The nose of a 2.8 kg floor robot rests on one swivelling caster; this is its roller.

- It turns on a fixed steel pin, 3 mm across, whose axis is 10 mm above the floor.
- At that height the housing's cheeks are 20.6 mm apart; they close to 20.4 mm at 18 mm above the floor. Ahead of and behind the axis there is 11 mm of room at mid-width, falling to 9.2 mm at the cheeks.
- Load is up to 6 N in steady running, at 0.3 m/s.
- The caster swivels on the spot whenever the robot turns, on hard floors that must not be marked.
- Floors may be wet and gritty, and nobody will oil it.

The axis height fixes the diameter at 20 mm. At 0.3 m/s the roller turns at about 290 rpm, and 6 N over even the middle 4 mm of a 3 mm pin is only 0.5 MPa, so a plain nylon bore on the steel pin is enough without oil.

I make it barrel-shaped, 20 mm across in the middle and 16.4 mm at the ends. On a flat floor it touches near the middle, so it scrubs less when the caster swivels, and it follows the housing's narrowing room. Dry, its 19.4 mm width leaves 0.6 mm at each cheek, and 0.5 mm near the top of its ends.

Solid nylon this thick would sink as it cools. Both ends are cored out round the hub, which leaves a 2.4 mm web in the middle. The bore tapers from 3.4 mm at the ends to 3.16 mm at mid-length, so that core pins draw out both ways; nylon swelling in water only opens a free bore a little.

The width allows for that swelling. Soaked through, nylon 6 grows by up to about 3%, which is 0.6 mm over 20 mm, and near the top of the roller's ends the cheeks would leave a 20 mm wide roller only 0.4 mm in all: it could jam and drag over the floor. So I make it 19.4 mm wide; soaked, that comes to 20 mm at most, which still leaves 0.2 mm at each cheek there.

The part in CadQuery (millimetres):

```python
"""Caster roller, drawn upright: its axis is z and the origin is at its middle. In use the axis lies level, 10 mm above the floor."""

import cadquery as cq

SIDES = (-1, 1)  # the roller's two ends
CASTER_ROLLER = (20, 19.4)  # diameter and width; soaked, the nylon grows to 20 wide

r, w = CASTER_ROLLER[0] / 2, CASTER_ROLLER[1] / 2
roller = (
    cq.Workplane("XZ")
    .moveTo(r - 1.8, -w)
    .threePointArc((r, 0), (r - 1.8, w))
    .lineTo(1.7, w)
    .lineTo(1.58, 0)
    .lineTo(1.7, -w)
    .close()
    .revolve(360, (0, 0), (0, 1))
)
for s in SIDES:
    recess = (
        cq.Workplane("XZ")
        .polyline([(3.2, s * w), (r - 3.4, s * w), (r - 3.6, s * 1.2), (3.5, s * 1.2)])
        .close()
        .revolve(360, (0, 0), (0, 1))
    )
    roller = roller.cut(recess)

result = roller
```
